Front bearing block of a lift's ball screw. Datum: screw axis, in the block's front plane; x forward, y left, z up.

- Beam top at z -26. M5 screws come up through it at x -8 and -25, y ±22; 6 mm dowels stand 5.5 mm proud at x -42, y ±16.
- Two 12 x 28 x 8 mm angular contact bearings, held by a plate on M4 screws at y ±19.
- An idler gear turns on a 10 mm shoulder screw, M8, at y -33.
- The motor plate, 8 mm thick, lies flush in front from y -42 outward, and must keep the gears' distance.
- A gear cover takes M3 screws on the left, at x -4, z 15 and -7.
- The nut's 48 mm flange ends its travel at x -79. Stop it 3 mm later, on a 5 mm pad. Its screw heads, 8.5 mm wide, lie at y ±13.4, z -13.4.
- A folded arm passes at z 29.

Thrust: 1.75 kN rearward in use, 4.2 kN either way at the stops. Sixty yearly.

Bearings, first gear, motor plate and end stop must keep their places to each other, so one block carries them all. It is milled from 6061 and anodised; 60 a year would not repay a casting that needs the same bores.

The body is 32 mm long and 50 mm high, and ends at z 24 under the folded arm. Lifting thrust presses the bearings rearward onto a shoulder in a 28 mm bore. At full width a bore 15.9 mm deep would leave them 0.1 mm proud for the plate to clamp. But each may be 0.12 mm narrow, or 0.25 mm if made for pairing: such a pair measures down to 16 - 0.5 = 15.5 mm, and would lie loose there, 0.4 mm below the face. So the bore is 15.4 mm deep: even the narrowest pair stands 0.1 mm proud, and one of full width 0.6 mm, and the plate bears on the bearings before it can reach the block.

A 5.5 mm toe runs back over the two dowels, which take the thrust from the screws: 4200 / (2 x 6 x 5) = 70 MPa in the holes, past their lead-ins.

On the toe stands a 16 mm wide rib, up to z -9. Its end at x -71 carries the pad, between the nut's lower screw heads with 1.2 mm to spare.

An ear on the right has a seat 8 mm deep for the motor plate, with two screw holes and a dowel between them.

CAD program (CadQuery, mm):

```python
"""Drive housing. Its origin is on the screw's axis, in the front face. Its dowelled toe takes the screw's thrust, and a rib on it stops the nut."""

import math
import cadquery as cq

SIDES = (1, -1)
PITCH = {3: 0.5, 4: 0.7, 5: 0.8, 6: 1, 8: 1.25, 10: 1.5}
CORE = {3: 2.5, 4: 3.3, 5: 4.2, 6: 5, 8: 6.8}
CLEAR = {3: 3.4, 4: 4.5, 5: 5.5, 6: 6.6, 10: 10.5}
LEAD_IN = 0.5
ARM, RAISED, FOLDED = 317.5, 67, 13
FIXED_X = 256
SPAN = 2 * ARM * math.cos(math.radians(RAISED))
SLIDER_X = FIXED_X - SPAN
STROKE = math.floor(2 * ARM * math.cos(math.radians(FOLDED)) - SPAN)
FRAME_Z = 362
BEAM_T = 17
BEAM_Z = FRAME_Z + BEAM_T
DOWEL_TIGHT = 5.97
DOWEL_FREE = 6.05
SLIDER_XS = (-13, 66)
SLIDER_HUB_X = 14
BUFFER, OVERRUNS, TOE_HS, TOE_HALF, TOE_DOWEL_XS, TOE_DOWEL_Y = (5, 16, 11), (3, 1), (5.5, 8), 24, (121, -368), 16  # front and rear end stops
TOE_RIB_H = 17  # the front stop meets the nut's flange just under the screw, between two screw heads, so that it tilts the nut little
TOE_GAP = 3  # only for the rear end stop, which is on another block
SCREW_Z = 405
NUT_FLANGE = 10
TOE_XS = (round(SLIDER_X + SLIDER_XS[1] + NUT_FLANGE + OVERRUNS[0] + BUFFER[0]), round(SLIDER_X - STROKE + SLIDER_HUB_X - OVERRUNS[1] - TOE_GAP))
HOUSING_X = 163
HOUSING_L = 32
HOUSING_HALF = 30
HOUSING_H = 50
MOTOR_PLATE = 8
HOUSING_SCREW_XS, HOUSING_SCREW_Y, RETAINER_SCREW_Y = (-25, -8), 22, 19
THRUST_D, THRUST_W, THRUST_PROUD = 28, 8, 0.6  # two 7001 bearings of full width stand this far proud of their bore, and the narrowest pair 0.1 mm, so that the retainer always clamps them
MODULE = 1.5
TEETH = 22
IDLER_YS = (-MODULE * TEETH, -2 * MODULE * TEETH)
IDLER_SEAT = 8
EAR_T, EAR_YS, EAR_SCREW_Y, EAR_SCREW_Z = 22, (-57, -42), -49.5, 16  # a dowel between the motor plate's screws keeps the gears' distance
GUARD_SCREW_ZS = (15, -7)


def drill(body, plane, origin, spots, d, depth, lead=0):
    """Holes from the spots on a plane, against its normal."""
    holes = body.copyWorkplane(cq.Workplane(plane, origin=origin)).pushPoints(spots)
    if lead:
        return holes.cskHole(d, d + 2 * lead, 90, depth)
    return holes.hole(d, depth)


def tap(body, plane, origin, spots, m, depth):
    """Blind threads, with the tap drill three pitches deeper."""
    body = drill(body, plane, origin, spots, m, depth)
    return drill(body, plane, origin, spots, CORE[m], depth + 3 * PITCH[m])


HOUSING_FEET = [(HOUSING_X + x, s * HOUSING_SCREW_Y) for x in HOUSING_SCREW_XS for s in SIDES]
EAR_SCREWS = [(EAR_SCREW_Y, s * EAR_SCREW_Z) for s in SIDES]

under, back, toe, ear = BEAM_Z - SCREW_Z, -MOTOR_PLATE - EAR_T, TOE_XS[0] - HOUSING_X, EAR_YS[0]
middle = under + HOUSING_H / 2

housing = (
    cq.Workplane("XY", origin=(0, 0, under))
    .polyline([(0, HOUSING_HALF), (back, HOUSING_HALF), (toe, TOE_HALF), (toe, -TOE_HALF), (back, -HOUSING_HALF), (back, ear), (0, ear)])
    .close()
    .extrude(HOUSING_H)
    .edges("|Z and <X").fillet(3)
    .edges(cq.selectors.NearestToPointSelector((back, -HOUSING_HALF, middle))).fillet(8.5)
    .edges(cq.selectors.NearestToPointSelector((back, ear, middle))).fillet(2)
)
housing = housing.cut(
    cq.Workplane("XY", origin=(toe, ear, under + TOE_HS[0]))
    .box(-HOUSING_L - toe, -2 * ear, HOUSING_H, centered=False)
)

rib_half = BUFFER[1] / 2
rib = (
    cq.Workplane("XY", origin=(0, 0, under))
    .polyline([
        (toe, rib_half), (-HOUSING_L, rib_half), (-HOUSING_L, TOE_HALF), (back, TOE_HALF),
        (back, -TOE_HALF), (-HOUSING_L, -TOE_HALF), (-HOUSING_L, -rib_half), (toe, -rib_half),
    ])
    .close()
    .extrude(TOE_RIB_H)
    .edges("|Z")
    .edges(cq.selectors.BoxSelector((-HOUSING_L - 1, -rib_half - 1, under), (-HOUSING_L + 1, rib_half + 1, under + TOE_RIB_H)))
    .fillet(8.5)
)
housing = housing.union(rib)

housing = housing.cut(
    cq.Workplane("XY", origin=(-MOTOR_PLATE, ear, -HOUSING_H))
    .box(MOTOR_PLATE, EAR_YS[1] - ear, 2 * HOUSING_H, centered=False)
)
housing = drill(housing, "YZ", (-MOTOR_PLATE, 0, 0), EAR_SCREWS, CLEAR[6], EAR_T)
housing = drill(housing, "YZ", (-MOTOR_PLATE, 0, 0), [(EAR_SCREW_Y, 0)], DOWEL_TIGHT, EAR_T, LEAD_IN)
housing = drill(housing, "YZ", (0, 0, 0), [(IDLER_YS[0], 0)], 10, IDLER_SEAT, LEAD_IN)
housing = tap(housing, "YZ", (-IDLER_SEAT, 0, 0), [(IDLER_YS[0], 0)], 8, 14)
housing = drill(housing, "YZ", (0, 0, 0), [(0, 0)], THRUST_D - 4, HOUSING_L + 1)
housing = drill(housing, "YZ", (0, 0, 0), [(0, 0)], THRUST_D, 2 * THRUST_W - THRUST_PROUD, LEAD_IN)
housing = tap(housing, "YZ", (0, 0, 0), [(s * RETAINER_SCREW_Y, 0) for s in SIDES], 4, 11)
# seen from below, the first axis is y and the second is x
housing = tap(housing, "YX", (0, 0, under), [(y, x - HOUSING_X) for x, y in HOUSING_FEET], 5, 10)
housing = drill(housing, "YX", (0, 0, under), [(s * TOE_DOWEL_Y, TOE_DOWEL_XS[0] - HOUSING_X) for s in SIDES], DOWEL_FREE, TOE_HS[0], LEAD_IN)
housing = tap(housing, "ZX", (0, HOUSING_HALF, 0), [(z, -MOTOR_PLATE / 2) for z in GUARD_SCREW_ZS], 3, 6)

result = housing
```
